We need the floor of a bench instrument's cabinet, 800 a year. It carries up to 35 kg on four feet and ties the cabinet's lower edges together.

Datum: centreline, outer face of the front frame, underside of the floor.
- Front frame: rear face at y = 1.5 mm.
- Side panels: inner faces at x = ±188.5. Their rear flanges reach in to x = ±172.
- Rear cover: inner face at y = 341.5, held by M3 screws at x = ±150, 10 mm up.
- Feet: M6, at x = ±170, y = 20 and 315.
- An inner box stands on the floor, held from below by M4 screws at x = ±149, y = 45 and 260. It needs some sideways adjustment.
- M4 earth stud at x = −70, y = 322.

Dry indoor use, with occasional spilled buffer.

Each foot carries 35 × 9.81 / 4 = 86 N, 18.5 mm in from the side panel. If only a 60 mm strip of 1.5 mm sheet resists, the stress is 86 × 18.5 ÷ (60 × 1.5² / 6) = 71 MPa. Mild steel DC01 takes that, so no thicker floor is needed.

One laser-cut blank gets three flanges. Those at the sides stand 14 mm high, stiffen the floor next to the feet and give a face to weld to the side panels. The rear one is 18 mm high, to hold the cover's nuts 10 mm up. It is 342 mm long, which leaves 1 mm to each side panel's flange. The front edge stays flat and butts against the frame.

The feet and cover get holes for pressed-in nuts, 8.7 and 4.2 mm, because the sheet is too thin for good threads. The inner box's M4 screws pass through 5.5 mm holes, so it can shift 0.75 mm each way. Powder coat protects it from buffer. It also insulates, so the earth stud and a 10 mm circle round it, on the floor's upper face, are masked and stay bare.

The model, in FreeCAD:

```python
"""Base. z = 0 is the bench; the floor's underside, the brief's datum, lies at z = 18."""

import FreeCAD as App
import Part
from FreeCAD import Vector

UP, BACK = Vector(0, 0, 1), Vector(0, 1, 0)
SIDES = (-1, 1)
T = 1.5
BEND = 2 * T  # outside radius
M4_WIDE = 5.5
CLINCH_M3 = 4.2
CLINCH_M6 = 8.7
HALF = 190
REAR = 341.5
BOTTOM = 18
FLANGE = 18
STUD_AT = (-70, 322)
BOX_X = 158

FEET = [Vector(s * 170, y, BOTTOM) for s in SIDES for y in (20, 315)]
STUD = Vector(*STUD_AT, BOTTOM)
BOX_SCREWS = [Vector(s * (BOX_X - 9), y, BOTTOM) for s in SIDES for y in (45, 260)]
NUTS = [Vector(s * 150, REAR - T, BOTTOM + 10) for s in SIDES]  # M3 clinch nuts


def bent(section, along, outside, inside):
    """Sheet of that section, with its outside and inside corners rounded."""
    sheet = Part.Face(Part.makePolygon(section + section[:1])).extrude(along)
    for corners, radius in ((outside, BEND), (inside, BEND - T)):
        middles = [section[i] + along * 0.5 for i in corners]
        folds = [e for e in sheet.Edges if any((e.CenterOfMass - p).Length < 0.001 for p in middles)]
        sheet = sheet.makeFillet(radius, folds)
    return sheet


def drill(shape, points, d, way=UP, depth=8):
    return shape.cut([Part.makeCylinder(d / 2, depth, p, way) for p in points])


# floor with its side walls
x, top = HALF - T, BOTTOM + 14
floor = bent(
    [
        Vector(-x, T, top),
        Vector(-x, T, BOTTOM),
        Vector(x, T, BOTTOM),
        Vector(x, T, top),
        Vector(x - T, T, top),
        Vector(x - T, T, BOTTOM + T),
        Vector(-x + T, T, BOTTOM + T),
        Vector(-x + T, T, top),
    ],
    Vector(0, REAR - BEND - T, 0),
    outside=(1, 2),
    inside=(5, 6),
)

# floor with its rear flange
x = HALF - FLANGE - 1
flange = bent(
    [
        Vector(-x, T, BOTTOM),
        Vector(-x, REAR, BOTTOM),
        Vector(-x, REAR, BOTTOM + FLANGE),
        Vector(-x, REAR - T, BOTTOM + FLANGE),
        Vector(-x, REAR - T, BOTTOM + T),
        Vector(-x, T, BOTTOM + T),
    ],
    Vector(2 * x, 0, 0),
    outside=(1,),
    inside=(4,),
)

base = floor.fuse(flange).removeSplitter()
base = drill(base, FEET, CLINCH_M6)
base = drill(base, [STUD], 4)
base = drill(base, BOX_SCREWS, M4_WIDE)
base = drill(base, NUTS, CLINCH_M3, BACK)

result = base
Part.show(result)
```
